A plastic end cap and a soft urethane bumper are held on an aluminium carriage by one M4 button-head screw. Tightened straight on to them, the screw would lose its tension as they creep. This piece goes under its head so that the screw tightens on metal.
- Cap: 10 mm thick, its hole 6.0 mm at the narrowest.
- Bumper on the cap: a floor 2.5 mm thick with a 5.8 mm hole, at the bottom of an 8 mm bore. The floor is to be squeezed by 0.3 to 0.7 mm, which also holds the cap.
- Screw: 20 mm long, head 7.6 mm across. The carriage's thread is 9 mm deep.
- Four per axis, 1,200 a year, indoors.

A flanged tube answers this. It stands on the carriage through cap and bumper, and the flange presses the bumper's floor. Cap and floor are 12.5 mm together, so 12 mm under the flange squeezes the floor by 0.5 mm and no more, as long as the foot doesn't sink into the carriage. Inside its chamfer the foot is a ring from 4.2 to 5.2 mm across, 7.4 mm². The 3 N m that is usual for an M4 would pull with about 3.75 kN and press the ring down with some 500 MPa, but the carriage's 6063-T6 yields at about 200 MPa. So the screw is tightened to 1 N m only, which gives about 1.25 kN and 170 MPa.

The outside is 5.8 mm, which fills the bumper's hole and passes freely through the cap. A 4.2 mm bore leaves 0.8 mm of wall. The flange is 7.8 mm across, so it carries the whole screw head and still drops into the 8 mm bore. With its 0.8 mm thickness the bush is 12.8 mm long, and 7.2 mm of screw is left for the thread.

It is turned from free-cutting steel and parted off in one chucking, with a 0.3 mm chamfer to find the holes. Blackening is enough indoors.

The part in build123d (millimetres):

```python
"""Bumper bush. The screw tightens on it; its flange squeezes the bumper's floor, which holds the cap to the body."""

from build123d import *

BUSH_D, BUSH_BORE, BUSH_L, BUSH_FLANGE, BUSH_FLANGE_T = 5.8, 4.2, 12, 7.8, 0.8


def outline(points, radius=0):
    with BuildSketch(mode=Mode.PRIVATE) as shape:
        with BuildLine():
            Polyline(points, close=True)
        make_face()
        if radius:
            fillet(shape.vertices(), radius)
    face = shape.sketch_local.face()
    return Sketch([face if face.normal_at().Z > 0 else -face])


def half_section(points):
    """The half section (r, z) of a round piece."""
    return Plane.XZ * outline(points)


with BuildPart() as bush:
    revolve(half_section([(BUSH_BORE / 2, 0), (BUSH_D / 2 - 0.3, 0), (BUSH_D / 2, 0.3), (BUSH_D / 2, BUSH_L), (BUSH_FLANGE / 2, BUSH_L),
                          (BUSH_FLANGE / 2, BUSH_L + BUSH_FLANGE_T), (BUSH_BORE / 2, BUSH_L + BUSH_FLANGE_T)]), Axis.Z)

result = bush.part
```
